- Holds a pipette's head on its handle. Eased, it must let the head turn; tightened by hand, it must keep the head's angle; taken off, it frees the head for cleaning.
- Datum: lower end of the handle's collar, on the axis; z up, mm.
- Collar: M18 × 1 outside thread, z 0 to 9, glass-filled plastic.
- Head: a 12 mm neck with a flange 16.4 across that bears against the collar at z 0. The flange's underside lies at z −2 at its rim and slopes down to −2.55 at the neck. The nut goes on from the neck's lower end, before the rest of the head is fitted there, and its thread slides over the flange.
- Room: a surrounding part leaves 23.1 across at z 8 and 21.6 at z −4, down to z −7. It is open behind above z 0.8, where fingers reach in.
- Loads: about 40 N downward; hand torque 0.3 N·m.
- 5,000 a year.

The nut has to slide on a glass-filled thread and a plastic flange, again and again and without grease, so I choose acetal. It is injection moulded on a core that unscrews.

The 16.4 mm flange passes through the M18 × 1 thread, so the nut stays in one piece. Its seat is a shallow cone that matches the flange. The thread runs 1 mm below the collar's end, so a full turn is left when the flange is clamped, and tolerances can't make the nut bottom first. Eight turns are engaged.

With friction of 0.2, 0.3 N·m gives roughly 80 N of clamping, about twice the 40 N with which thumb and return spring together can push the head down.

Outside it tapers from 22.2 mm at the top to 20.6 mm near the foot, which keeps it clear of the part around it. There is no room for wings, so twelve shallow flutes give the fingers their hold.

The part in build123d (millimetres):

```python
"""Coupling nut. Here z 0 is the collar's upper end, 9 mm above the brief's datum."""

from math import radians, tan
from build123d import *

DRAFT = 0.6
NECK_R = 6
NECK_FLANGE_R = 8.2
NECK_FLANGE_T = 2
SEAT_SLOPE = 0.25
THREAD_D, THREAD_PITCH, COLLAR_L, NUT_R, NUT_FOOT, NUT_TOP, FLUTES = 18, 1, 9, 11.1, -13, -1, 12
NUT_THREAD_END = -COLLAR_L - THREAD_PITCH  # a turn is left when the nut clamps the neck
CUT = Mode.SUBTRACT


def turned(*points):
    """An outline of (r, z) points, turned about Z."""
    with BuildPart() as part:
        with BuildSketch(Plane.XZ):
            Polygon(*points, align=None)
        revolve()
    return part.part


def peg(d, start, end, draft=DRAFT):
    """A round boss or hole along Z, d across at start, that narrows toward end."""
    return turned((0, start), (d / 2, start), (d / 2 - abs(end - start) * tan(radians(draft)), end), (0, end))


seat = [(r, -COLLAR_L - NECK_FLANGE_T + SEAT_SLOPE * (r - NECK_FLANGE_R)) for r in (NECK_FLANGE_R + 0.2, NECK_R + 0.15)]
with BuildPart() as nut:
    add(turned((NECK_R + 0.15, NUT_FOOT), (9.7, NUT_FOOT), (10.3, NUT_FOOT + 1), (NUT_R, NUT_TOP), (THREAD_D / 2, NUT_TOP),
               (THREAD_D / 2, NUT_THREAD_END), (8.45, NUT_THREAD_END - 0.5), *seat))
    with PolarLocations(NUT_R + 0.8, FLUTES, start_angle=180 / FLUTES):
        add(peg(2.4, NUT_TOP + 1, NUT_FOOT, -3), mode=CUT)

result = nut.part
```
